- Upright of a roll bar on a 390 kg tracked mower. It joins the curved bar over the track to a horizontal tube that runs inboard to the frame.
- Datum: the point where the leg's vertical axis meets the horizontal tube's axis, 281 mm above the ground.
- Horizontal tube: 40 mm wide along the machine, 30 mm high.
- Curved bar: rectangular tube, 30 mm across the machine and 40 mm deep. Its end is cut on a slope. The outer edge is 233 mm above the datum and the inner edge 212 mm, 40 mm apart along the machine.
- Both joints are welded and must be closed against water.
- Load in a rollover: half the machine's weight, 1.9 kN, along the leg or sideways at its top.
- Outdoors, in rain and grass sap.
- 600 a year of this hand.

The leg has to meet two tubes in two different planes and survive a sideways push. Rectangular tube of 30 × 40 × 2 in S235 matches both neighbours, so every wall meets a wall at the weld.

Sideways is the hard case: 1.9 kN × 223 mm = 424 N m at the foot. Bent over its 30 mm depth, the section, with its rounded corners, has a modulus of about 2.4 cm³, which gives 177 MPa against a yield of 235. Along the leg the stress is only about 7 MPa.

The foot is mitred at 45 degrees, so that the horizontal tube's matching cut closes the corner without a cap. The head follows the curved bar's end: 21 mm of rise over 40 mm is a mitre of 27.6 degrees. On the centreline the leg is 223 mm long. The two mitres lie at right angles to each other, which makes the piece handed. It needs only a saw, and is coated after welding.

The part in CadQuery (millimetres):

```python
"""Leg A. Front left and rear right."""

import math
import cadquery as cq

BAR_W, BAR_H, BAR_WALL, BAR_R = 30, 40, 2, 3
ARCH_Y = 565
ARCH_TOP = 694
ARCH_R = 977
LEG_BOTTOM = 266
ARCH_CENTRE = ARCH_TOP - ARCH_R
KNEE_OUT = ARCH_CENTRE + math.sqrt(ARCH_R**2 - ARCH_Y**2)
KNEE_IN = ARCH_CENTRE + math.sqrt((ARCH_R - BAR_H) ** 2 - (ARCH_Y - BAR_H) ** 2)
KNEE_RISE = KNEE_OUT - KNEE_IN
LEG_FOOT = LEG_BOTTOM + BAR_W / 2
LEG_LENGTH = (KNEE_OUT + KNEE_IN) / 2 - LEG_FOOT


def rounded_bar(width, height, radius, start, length):
    return (
        cq.Workplane("XY", origin=(0, 0, start))
        .rect(width, height)
        .extrude(length)
        .edges("|Z")
        .fillet(radius)
    )


def box_section(width, height, wall, radius, start, length):
    outer = rounded_bar(width, height, radius, start, length)
    inner = rounded_bar(width - 2 * wall, height - 2 * wall, radius - wall, start, length)
    return outer.cut(inner)


hand = -1

foot_cut = (
    cq.Workplane("XZ")
    .polyline([(-2 * BAR_W, 2 * BAR_W), (2 * BAR_W, -2 * BAR_W), (-2 * BAR_W, -2 * BAR_W)])
    .close()
    .extrude(BAR_H, both=True)
)

knee_cut = (
    cq.Workplane("YZ")
    .polyline(
        [
            (-BAR_H, LEG_LENGTH - hand * KNEE_RISE),
            (BAR_H, LEG_LENGTH + hand * KNEE_RISE),
            (BAR_H, LEG_LENGTH + 2 * BAR_H),
            (-BAR_H, LEG_LENGTH + 2 * BAR_H),
        ]
    )
    .close()
    .extrude(BAR_W, both=True)
)

result = (
    box_section(BAR_W, BAR_H, BAR_WALL, BAR_R, -BAR_W, LEG_LENGTH + 2 * BAR_W)
    .cut(foot_cut)
    .cut(knee_cut)
)
```
